This part covers the metal lid of a battery cell, so that a dropped tool or a loose busbar doesn't touch it.

The lid is 148 × 40 mm with 3 mm corner radii. From its centre, x along its length:

| Feature | Position | Size |
|---|---|---|
| Terminal trays, 1.6 mm high | x ±52.5 | 27.86 × 26.86 mm |
| Vent's film | centre | racetrack, 30.4 × 19.4 mm |
| Gas duct's mouth, to stay free | centre | racetrack, 31 × 20 mm |
| Fill cap, flush, to be hidden | x −27 | 10 mm across |
| Printed code, to stay readable | x 26.5 | up to 9 × 13 mm |

The case's side film is folded 2.5 mm onto the lid and must be held down. The busbars' weld plane is 3 mm above the lid. The patch must not feed a fire. 3,000,000 a year.

A flat cover with openings is a job for die cutting. Flame-retardant polycarbonate sheet, 0.3 mm thick, is stiff enough to lie flat and stays far below the weld plane.

Its outline stops 0.7 mm inside the lid's edge, so it laps the folded film by about 1.8 mm and holds it down.

The terminal windows are 28.6 × 27.6 mm, which leaves the trays 0.37 mm a side for placing. The vent's window is the duct's own 31 × 20 mm racetrack. A 10 × 14 mm window shows the code.

The sheet runs unbroken from each terminal's window to the next opening, and covers the fill cap. A 5 mm slot from the code's window to the terminal beside it would bare 5 × 6.7 mm of lid, where a small tool could touch it. A notch of the same width from the other terminal's window to 1.5 mm before the fill cap would bare 5 × 4.7 mm more, and nothing on the lid needs either cut. The code's window must still show bare lid, but 6.7 mm of sheet parts it from the terminal's window. The webs between the openings and round the edge are 5.5 mm or more, wide enough to cut and handle.

The part in build123d (millimetres):

```python
"""Top patch. It lies on the film's tucks; its adhesive makes up the step to the lid."""

from build123d import *

WIDTH = 148
THICK = 40
CORNER = 3
BLOCK_X = 52.5
BLOCK_L = 26
BLOCK_W = 25
VENT_L, VENT_W = 28.5, 17.5
PATCH_T = 0.3
PATCH_INSET = 0.7
VENT_RIM, BLOCK_RIM, WINDOW_R = 1.25, 1.3, 0.5  # the patch's windows, round vent and blocks
CODE_X, CODE_L, CODE_W = 26.5, 10, 14


def plan(inset):
    """The can's outline, set in."""
    with BuildSketch() as outline:
        RectangleRounded(WIDTH - 2 * inset, THICK - 2 * inset, CORNER - inset)
    return outline.sketch


def vent_plan(margin):
    with BuildSketch() as outline:
        SlotOverall(VENT_L + 2 * margin, VENT_W + 2 * margin)
    return outline.sketch


with BuildPart() as patch:
    with BuildSketch():
        add(plan(PATCH_INSET))
        add(vent_plan(VENT_RIM), mode=Mode.SUBTRACT)
        with Locations((-BLOCK_X, 0), (BLOCK_X, 0)):
            RectangleRounded(BLOCK_L + 2 * BLOCK_RIM, BLOCK_W + 2 * BLOCK_RIM, WINDOW_R, mode=Mode.SUBTRACT)
        with Locations((CODE_X, 0)):
            Rectangle(CODE_L, CODE_W, mode=Mode.SUBTRACT)
    extrude(amount=PATCH_T)

result = patch.part
```
